A scissor lift under a patient couch has pairs of side links. This part joins the two links of one frame, so that they stay parallel and move together.

The datum is the frame's middle pivot. The tie's axis lies 235 mm from it along the links, on their centre line. The links' inner faces are 356 apart. Inside them run the two links of the crossing frame, with a gap of 3 to each face. When the lift is right down, their edges come within 16 of the tie's axis, so mind that. With a load off to one side, one link may be pushed 2.6 kN harder than the other, across the tie. It is dry under a bellows. Both links are 25 mm S355 plate. Please allow for 300 a year.

Space decides the size. The crossing links come within 16 mm of the axis when the lift is folded, so a round bar of 28 clears them by 2. A bar of 32 would touch. A round section also has no corner that could turn toward them.

As the links hold its ends square, the tie bends in an S under the 2.6 kN difference: 2600 x 178 = 0.46 kN m at each end. On a 28 mm bar that is about 215 MPa. Mild steel would be nearly at its limit, so it is S355, which also welds well to the links.

It is sawn to 356 with square ends, which are then bevelled for the weld, and its length sets the distance between the links during welding.

A fillet weld round plain ends would be too weak. The crossing links pass 3 mm from the faces it is welded to and 2 mm from the bar, so a fillet can have legs of 4 mm at most. With its throat of 2.8 mm, the 0.46 kN m would load it to about 270 MPa, where some 240 is allowed. So both ends have a bevel of 10 mm at 45 degrees, which leaves a flat of 8 mm to set the distance. The weld fills the bevel and is dressed flush with the bar. Even with 2 mm unfused at the root, it is then at about 220 MPa, which S355 bears.

The model, in OpenSCAD:

```openscad
// Outer tie. Its origin is its own middle, 235 mm along the links from the frame's middle pivot; x runs from link to link.

$fn = 96;

OUTER_X = 178;
TIE_D = 28;
BEVEL = 10;  // for the weld, at 45 degrees; it leaves a flat of 8

rotate([0, 90, 0])
    hull() {
        cylinder(d = TIE_D, h = 2 * (OUTER_X - BEVEL), center = true);
        cylinder(d = TIE_D - 2 * BEVEL, h = 2 * OUTER_X, center = true);
    }
```
